A robot joint needs a passage for its wires, turning only with the output, through a motor shaft that spins at up to 2,020 rpm; the same piece carries the output's motion back to an encoder. From the output flange's shoulder, the flange offers a 20 mm bore, 6 mm deep, forward, and the shaft's 25 mm bore runs from 1 to 127.5 mm behind. The encoder ring (20 mm bore) sits at 128.5 to 133.4 mm and must slide about 1 mm for setting; a 20 × 27 × 4 bearing follows at 134 to 138 mm. The harness plugs need a clear way of 17 mm. Load is only the drag of the wires, and 1,000 are made a year.

The plugs set the inside and the shaft the outside. A drawn 6061 tube of 22 × 17 mm fits between them: it leaves 1.5 mm of air to the spinning shaft and needs turning only at its ends.

The front is turned to 19.96 mm for bonding into the flange, and the step to 22 mm seats on the flange's shoulder. The rear is 19.99 mm from 127.5 mm on, so the encoder ring has 1 mm in front of it for setting and the bearing slides on after it. The tube ends at 140 mm, 2 mm past the bearing.

Its turned ends keep about 1.5 mm of wall, enough where only wires pull. Both mouths have 0.8 mm chamfers inside, because wires twist against them.

The model, in FreeCAD:

```python
"""Large cable tube."""

import math
import FreeCAD as App
import Part
from FreeCAD import Vector

FIT = 0.04  # comes off the shaft of a spigot, a pilot or a bonded seat
CLOSE_FIT = 0.01
BEARING_W = 7
SHAFT_SEAL_W = 4
ENCODER_H = 10
CARRIER_T = 5
OUTPUT_RING_Z = 4.5
SETTING = 1

tube_d, tube_bore, tube_end = 22, 17, 20
gear_l = 42
spline_z = 8
plate_t = 6
stack, winding = 25, 7
brake_l = 16

# z runs along the axis, from the housing's rim at the output toward the encoder;
# the flange's shoulder is at tube_shoulder, here z = 3.
gear_end = spline_z + gear_l
can_z = gear_end + plate_t
plate_end = can_z + 3.5
stack_z = plate_end + 1.5 + winding
stack_end = stack_z + stack
can_floor = stack_end + winding + 1.5
can_end = can_floor + BEARING_W + 2.5
brake_end = can_end + brake_l
carrier_top = brake_end + ENCODER_H + CARRIER_T
tube_shoulder = spline_z - SHAFT_SEAL_W - 1
web_z = tube_shoulder - 6


def chamfered(points):
    """Corners (diameter, z) of a turned outline; a third number chamfers that corner."""
    out = []
    for k, (d, z, *size) in enumerate(points):
        if not size:
            out.append((d, z))
        for near in (points[k - 1], points[(k + 1) % len(points)]) if size else ():
            share = size[0] / math.hypot((near[0] - d) / 2, near[1] - z)
            out.append((d + (near[0] - d) * share, z + (near[1] - z) * share))
    return out


def half_section(points):
    corners = [Vector(d / 2, 0, z) for d, z in chamfered(points)]
    return Part.Face(Part.makePolygon(corners + corners[:1]))


def cable_tube_profile():
    step, end = brake_end + OUTPUT_RING_Z - SETTING, carrier_top + 1
    return [(tube_bore, web_z, 0.8), (tube_end - FIT, web_z, 0.3), (tube_end - FIT, tube_shoulder), (tube_d, tube_shoulder),
            (tube_d, step, 0.2), (tube_end - CLOSE_FIT, step), (tube_end - CLOSE_FIT, end, 0.3), (tube_bore, end, 0.8)]


def make_cable_tube():
    return half_section(cable_tube_profile()).revolve(Vector(0, 0, 0), Vector(0, 0, 1), 360)


result = make_cable_tube()
Part.show(result)
```
